Each head holds a plate rack above our robot, which passes plates through it from below. Origin: rack centre on the supporting beam's top face, y rearward.

The beam spans y 72–136, with 5.5 mm holes at (±60, 126) and 4 mm dowel holes at (±74, 128). Heads stand 216 mm apart and may reach y −65. The rack's foot, 131.6 × 89.4, rests at z 12; the rack is 682 high and weighs 65 N full. Its spring tabs, 40 wide, swing out to x ±75. Plates measure up to 128.26 × 85.98. The robot's arm ends, 66 wide, rise with them, reaching y ±64.

From below, each side takes two stacked cylinders, 22 × 22 × 13.5 from x 78, driving a shelf, 44 wide but 54 below z 6, and a clamp inward, and a lock solenoid at (74, −33). Under each side a 5 mm sole carries the shelf, on M4 screws at (74, −55) and (68.7, 56). A valve block, 23 high, sits at y 116, a sensor board at y 73, an M12 button on top at (−56, 94). Ethanol wipes. 400 a year.

One block has to be rack socket, plate guide and cylinder housing, so I mill it from 6061-T6 plate, 215.6 × 203 × 42 mm, and anodise it.

It is U-shaped. A 112 mm mouth in front and a 94 mm recess behind let the arm ends rise with a plate. The lowest 12 mm guide the plate through 128.3 × 86 mm, with a 1.5 mm lead-in below. The largest plate has only 0.02 mm to spare across its width, which milling error and the anodic film could use up, so both sizes carry a tolerance of 0/+0.1 mm, measured after anodising.

The rack's seat above is 132 × 89.8 mm, 0.2 mm clear a side, and 30 mm deep. Less its lead-in, the rack's top can lean 0.4 / 28.5 × 682 = 10 mm; half the depth would double that.

The bay underneath is 27.5 mm deep for two 13.5 mm cylinders. Its 14.5 mm roof takes their M3 threads. At the beam's front edge, two 57 mm wide strips of roof bear 65 × 72 = 4680 N·mm from the rack: over 2 × 57 × 14.5² / 6 = 3995 mm³, 1.2 MPa. M5 threads in the solid rear rib hold the head down.

The model, in build123d:

```python
"""Stacker head."""

from build123d import *

SNUG = 0.02
DEPTH = 203
DOWEL_D = 4
DOWEL_L = 12
RACK_PITCH, RACK_Y = 216, -138
HEAD_H, HEAD_R, HEAD_FRONT, MOUTH, SEAT, BAY = 42, 35, -DEPTH - RACK_Y, 112, 12, 27.5
HEAD_BOLTS = [(-60, 126), (60, 126)]
HEAD_DOWELS = [(-74, 128), (74, 128)]
SOLE_SCREWS = [(74, -55), (68.7, 56)]
SENSOR_WALL = 74
SENSOR_Z = 21
SENSOR_HOLES = [(-30.5, 13), (30.5, 13)]
NOTCH_EYE = 59.5
SNOUT_W = 6.5
CYLINDER_X = 78
CYLINDER_H = 13.5
SLIDEWAY_Y = 27
SLIDEWAY_H = 6
CLAMP_Z = BAY - 0.5 * CYLINDER_H
UNIT_HOLES = [(6, -7), (6, 7)]
LOCK_X = 74
LOCK_Y = -33
VALVE_Y = 116
VALVE_HOLES = [(-14, 8), (14, 8)]
BUTTON_AT = (-56, 94)
WALL_T = 1.5
SHAFT_X = 64.3
SHAFT_Y = 43.2
WALL_X, WALL_Y = SHAFT_X + WALL_T, SHAFT_Y + WALL_T
GUIDE_X, GUIDE_Y, NEST_R, LEAD_IN, LEAD_OUT = SHAFT_X - 0.15, SHAFT_Y - 0.2, 3.5, 1.5, 0.6  # the head centres a plate under the rack; its guide, 2 * GUIDE_X by 2 * GUIDE_Y, is 0/+0.1 after anodising
SEAT_X, SEAT_Y = WALL_X + 0.2, WALL_Y + 0.2
REAR_EDGE = 47
TAB_W = 40
TOP = Plane.XY
FACE = Plane.XZ
CUT = Mode.SUBTRACT


def block(xs, ys, zs, mode=Mode.ADD):
    """A box between three pairs of limits."""
    with Locations((sum(xs) / 2, sum(ys) / 2, sum(zs) / 2)):
        Box(*(abs(b - a) for a, b in (xs, ys, zs)), mode=mode)


def boss(plane, d, start, end, at=((0, 0),), mode=Mode.ADD):
    """Cylinders at points of a plane, between two heights over it."""
    with BuildSketch(plane.offset(start)) as circles:
        with Locations(*at):
            Circle(d / 2)
    extrude(circles.sketch, end - start, dir=plane.z_dir, mode=mode)


def holes(plane, d, start, end, at=((0, 0),)):
    boss(plane, d, start, end, at, CUT)


def outline(*corners, mode=Mode.ADD):
    """A polygon in the open sketch; a corner's third number is its radius."""
    with BuildSketch() as shape:
        Polygon(*[c[:2] for c in corners], align=None)
        for x, y, radius in (c for c in corners if len(c) == 3):
            fillet(shape.vertices().sort_by_distance((x, y))[0], radius)
    face = shape.face()
    add(face if face.normal_at().Z > 0 else -face, mode=mode)


def symmetric(*half):
    """The corners of a right half, followed by those of the left."""
    return [*half, *[(-x, *rest) for x, *rest in reversed(half)]]


def shifted(points, x, y):
    return [(x + u, y + v) for u, v in points]


def both(points):
    return [(s * x, y) for s in (1, -1) for x, y in points]


half, y, hood = RACK_PITCH / 2 - 0.2, GUIDE_Y, SENSOR_WALL - 8
relief_x, relief_y = GUIDE_X - 2.3, GUIDE_Y - 2.3
with BuildPart() as head:
    with BuildSketch():
        outline(*symmetric((half, -RACK_Y), (half, HEAD_FRONT, HEAD_R), (MOUTH / 2, HEAD_FRONT, 4), (MOUTH / 2, -y),
                           (GUIDE_X, -y), (GUIDE_X, y), (REAR_EDGE, y), (REAR_EDGE, SENSOR_WALL, 5.5)))
        RectangleRounded(2 * CYLINDER_X - 1, TAB_W + 4.4, 3.5, mode=CUT)  # guides the shelves and clears the tabs
        with GridLocations(2 * relief_x, 2 * relief_y, 2, 2):  # reliefs for a plate's corners
            Circle(NEST_R, mode=CUT)
    extrude(amount=HEAD_H)
    with BuildSketch(TOP.offset(SEAT)):  # the rack's seat
        RectangleRounded(2 * SEAT_X, 2 * SEAT_Y, NEST_R)
    extrude(amount=HEAD_H, mode=CUT)
    # lead-ins for a rising plate, a sinking plate and the rack
    for plane, x, y, size in ((TOP, GUIDE_X, GUIDE_Y, LEAD_IN), (-TOP.offset(SEAT), GUIDE_X, GUIDE_Y, LEAD_OUT), (-TOP.offset(HEAD_H), SEAT_X, SEAT_Y, LEAD_IN)):
        with BuildSketch(plane):
            RectangleRounded(2 * (x + size), 2 * (y + size), NEST_R + size)
        extrude(amount=size + 1, taper=45, mode=CUT)
    with BuildSketch():  # bay for cylinders, locks, valves, hoses and sensors
        outline(*symmetric((40, 131, 5), (40, 119.5, 6), (104, 119.5, 20), (104, -30, 6), (97, -46, 4), (72, -46, 4), (72, hood, 2)))
    extrude(amount=BAY, mode=CUT)
    block((-LOCK_X, LOCK_X), (LOCK_Y - 3.5, LOCK_Y + 3.5), (0, CLAMP_Z + 2.2), CUT)
    block((-LOCK_X, LOCK_X), (-SLIDEWAY_Y - 0.5, SLIDEWAY_Y + 0.5), (0, SLIDEWAY_H), CUT)
    for s in (-1, 1):  # through these, sensors look for the notches at a plate's corners
        block((s * (NOTCH_EYE - SNOUT_W / 2 - 0.5), s * (relief_x + NEST_R)), (relief_y, SENSOR_WALL), (0, 17), CUT)
    holes(TOP, 3, BAY, BAY + 9, both(shifted(UNIT_HOLES, CYLINDER_X, 0) + shifted(UNIT_HOLES, LOCK_X, LOCK_Y)) + shifted(VALVE_HOLES, 0, VALVE_Y))
    holes(TOP, 4, 0, 11, both(SOLE_SCREWS))
    holes(TOP, 5, 0, 14, HEAD_BOLTS)
    holes(TOP, DOWEL_D - SNUG, 0, DOWEL_L / 2 + 2, HEAD_DOWELS)
    holes(TOP, 12, BAY, HEAD_H, [BUTTON_AT])
    holes(FACE, 3, -SENSOR_WALL - 9, -SENSOR_WALL, shifted(SENSOR_HOLES, 0, SENSOR_Z))

result = head.part
```
